This cover closes the top of a truck's battery well and comes off for service. Heights are from the floor, lengths from the truck's rear. The well lies between side plates 884 mm apart, from a bulkhead face at 420 mm to a front wall 12 mm thick that begins at 670 mm. Two ledges, 20 mm wide, run along the side plates from 435 to 585 mm with their tops at 913 mm, and each has two M6 threads, at 455 and 565 mm. The front wall ends lower, at 848 mm, and the side plates end at 917 mm, falling from 570 mm on to 852 mm at that wall. It must keep dust and dropped tools out and bear a hand pressing with 200 N in the middle.

Two supports at 913 mm and a front wall 65 mm lower call for a cover with a flat top and a sloping front. One bend in 2 mm DC01 sheet gives both: 183 mm of flat, then a slope of about 42° that ends just above the wall.

The bend also supplies the stiffness, because the lid is carried only at its sides. Over the 864 mm between screws, a flat strip 183 mm wide would sag about 100 mm under 200 N. Folded, the section has some 185,000 mm⁴, so the fold hardly sags and only the free edge gives by a few millimetres.

The lid is 882 mm wide, 1 mm clear of each side plate, and keeps 1 mm to the bulkhead, so it lifts out without scraping paint. Its top lies at 915 mm, 2 mm below the side plates' edges where these are level. Four 6.6 mm holes take the screws. Laser and press brake need no tool of their own for it.

Bare sheet would stop dropped tools but not dust: a slit of 1 mm would stay open along the bulkhead and along the side plates beyond the ledges, and one of 2.5 mm above the front wall. So strips of soft self-adhesive foam, 5 mm thick and 10 mm wide, close them. One lies on top of the painted front wall, flush with its inner face, and the lid's lower edge squeezes it to half its thickness. The others are stuck under the lid's other edges, except over the ledges, where the sheet must lie flat; those at the sides run down to meet the strip on the wall. They stand 2 mm past the sheet, so they fill the gap of 1 mm and are pressed in by another 1 mm.

The part in CadQuery (millimetres):

```python
"""Battery lid."""

import math
import cadquery as cq

CLEAR = {3: 3.4, 4: 4.5, 5: 5.5, 6: 6.6, 8: 9, 10: 11, 12: 13.5, 16: 17.5, 22: 22.3}

BODY_X = 450
SHELL_T = 8
INSIDE_X = BODY_X - SHELL_T
BODY_Y, WALL_T, WALL_TOP = 682, 12, 848
WALL_Y = BODY_Y - WALL_T
BULKHEAD_Y, BULKHEAD_T = 412, 8
LID_T, LID_TOP, LEDGE, LEDGE_Y, LEDGE_PITCH = 2, 915, 20, 510, 110

FRONT_Y, FRONT_Z = WALL_Y + 4, WALL_TOP + 4
BACK_Y = BULKHEAD_Y + BULKHEAD_T + 1
BEND_Y, BEND_R = 604, 5
SLOPE = math.atan2(LID_TOP - FRONT_Z, FRONT_Y - BEND_Y)

# The bend's corner on the underside of the sheet
UNDER_Y, UNDER_Z = BEND_Y - LID_T * math.tan(SLOPE / 2), LID_TOP - LID_T

# Foam strips, 5 thick, stuck on later and not drawn here, close the slits round the sheet: 2.5 above the front wall, 1 at the bulkhead and the side plates
lid = (
    cq.Workplane("YZ")
    .polyline([
        (FRONT_Y, FRONT_Z),
        (BEND_Y, LID_TOP),
        (BACK_Y, LID_TOP),
        (BACK_Y, UNDER_Z),
        (UNDER_Y, UNDER_Z),
        (FRONT_Y - LID_T * math.sin(SLOPE), FRONT_Z - LID_T * math.cos(SLOPE)),
    ])
    .close()
    .extrude(INSIDE_X - 1, both=True)
    .edges(cq.selectors.NearestToPointSelector((0, BEND_Y, LID_TOP)))
    .fillet(BEND_R)
    .edges(cq.selectors.NearestToPointSelector((0, UNDER_Y, UNDER_Z)))
    .fillet(BEND_R - LID_T)
)

lid_screws = (
    cq.Workplane("XY", origin=(0, LEDGE_Y, LID_TOP))
    .rarray(2 * INSIDE_X - LEDGE, LEDGE_PITCH, 2, 2)
    .circle(CLEAR[6] / 2)
    .extrude(-LID_T)
)

result = lid.cut(lid_screws)
```
